Design the bracket that carries a welding robot's wire spool beside its turntable, where it swings with the waist; 200 a year. It bolts to a flat cast pad by two M10 threads 70 mm apart on a level line, and from the front one of these the spool's axis lies 142 mm behind and 151 mm above. The pad is milled flat down to 30 mm below the threads; under that line the raw casting stands 2.5 mm proud. The spool hub has a Ø76 foot with three M8 threads on Ø56, one of them straight above the axis, and the plane that carries it stands 64 mm out from the pad, with a 2.3 mm cover between the two and a 5 mm strap behind on the same screws; spool and hub weigh up to 200 N, centred 70 mm beyond the mounting plane.

The load hangs 64 + 70 = 134 mm out from the pad and well behind the screws, so the bracket is both bent and twisted. A single cranked plate does this without welding: S235, 8 mm thick, laser-cut, bent, drilled and powder coated.

Two opposite 45° bends with a 10 mm inner radius set the upper part 56 mm out. With the plate's own 8 mm, its outer face is at 64. The upright is 90 mm wide. There the load acts about 130 mm from the plate's middle: 200 × 130 / (90 × 8² / 6) = 27 MPa. The foot twists under the same moment, at about 26,000 / (0.3 × 54 × 8²) = 25 MPa in shear. Both are low for S235 and leave plenty for the jerks of the waist.

The foot runs back from the screws as a strip 54 mm high. It reaches 28 mm below the screws, and this lever limits their pull to 200 × 134 / 28 / 2 ≈ 480 N each. Its lower edge stays 2 mm above the step of the raw casting. With the full 30 mm the pull would be only 450 N, but the edge would lie right on the step, with no gap, and could ride up on it.

The flat at the top is 95 mm high, enough for the hub's Ø76 foot. The hub's holes are drilled after bending, so they sit true to the pad.

The part in FreeCAD (millimetres):

```python
"""Spool arm, for the robot's right side.

x runs back from the waist's axis, y up from the floor and z out from the pad; the front M10 hole is at x = 28, y = 352.
"""

import math
import FreeCAD as App
import Part
from FreeCAD import Vector


def polar(radius, angle, u=0, v=0):
    return u + radius * math.cos(math.radians(angle)), v + radius * math.sin(math.radians(angle))


def ring(count, d, phase=0, u=0, v=0):
    return [polar(d / 2, phase + 360 * k / count, u, v) for k in range(count)]


CLEAR = {3: 3.4, 4: 4.5, 5: 5.5, 6: 6.6, 8: 9, 10: 11, 12: 13.5}
DRUM_RIGHT = 104
SPOOL_TAPS = [(28, 352), (98, 352)]
SPOOL_AT = (170, 503)
SPOOL_FACE = 168
SPOOL_BOLTS = ring(3, 56, 90)
SPOOL_ARM_THICK, SPOOL_ARM_BEND, SPOOL_ARM_KNEE = 8, 45, 386


def pad(corners, height):
    """Extrudes a polygon (x, y, corner radius) up from the floor of the sheet."""
    points = [Vector(x, y, 0) for x, y, _ in corners]
    solid = Part.Face(Part.makePolygon(points + points[:1])).extrude(Vector(0, 0, height))
    for x, y, radius in corners:
        if radius:
            middle = Vector(x, y, height / 2)
            solid = solid.makeFillet(radius, [e for e in solid.Edges if e.CenterOfMass.distanceToPoint(middle) < 0.01])
    return solid


def spool_arm():
    """A cranked plate from the turntable's cast pad out to the spool."""
    t, r, angle = SPOOL_ARM_THICK, 10, math.radians(SPOOL_ARM_BEND)
    crank = SPOOL_FACE - t - DRUM_RIGHT
    slope = (crank - (2 * r + t) * (1 - math.cos(angle))) / math.sin(angle)
    rise = (2 * r + t) * math.sin(angle) + slope * math.cos(angle)
    y0, y1, knee = SPOOL_AT[0] - 45, SPOOL_AT[0] + 45, SPOOL_ARM_KNEE
    low = 324  # 2 above the step of the raw casting
    plate = pad([(8, low, 10), (y1, low, 16), (y1, knee, 0), (y0, knee, 0), (y0, knee - 8, 4), (8, knee - 8, 10)], t)

    # The flange's section, drawn at x = y0: out along one skin and back along the other
    end = SPOOL_AT[1] + 46
    skins = []
    for lift in (0, t):
        first = [Vector(y0, *polar(r + t - lift, -90 + SPOOL_ARM_BEND * k, knee, r + t)) for k in (0, 0.5, 1)]
        second = [Vector(y0, *polar(r + lift, 90 + SPOOL_ARM_BEND * k, knee + rise, crank - r)) for k in (1, 0.5, 0)]
        skins.append([Part.Arc(*first).toShape(),
                      Part.makeLine(first[2], second[0]),
                      Part.Arc(*second).toShape(),
                      Part.makeLine(second[2], Vector(y0, end, crank + lift))])
    tip = Part.makeLine(Vector(y0, end, crank), Vector(y0, end, crank + t))
    root = Part.makeLine(Vector(y0, knee, t), Vector(y0, knee, 0))
    profile = Part.Wire(skins[0] + [tip] + skins[1][::-1] + [root])
    flange = Part.Face(profile).extrude(Vector(y1 - y0, 0, 0))

    holes = [Part.makeCylinder(CLEAR[10] / 2, t, Vector(x, y, 0)) for x, y in SPOOL_TAPS]
    holes += [Part.makeCylinder(CLEAR[8] / 2, t, Vector(SPOOL_AT[0] + u, SPOOL_AT[1] + v, crank)) for u, v in SPOOL_BOLTS]
    return plate.fuse(flange).removeSplitter().cut(holes)


result = spool_arm()
Part.show(result)
```
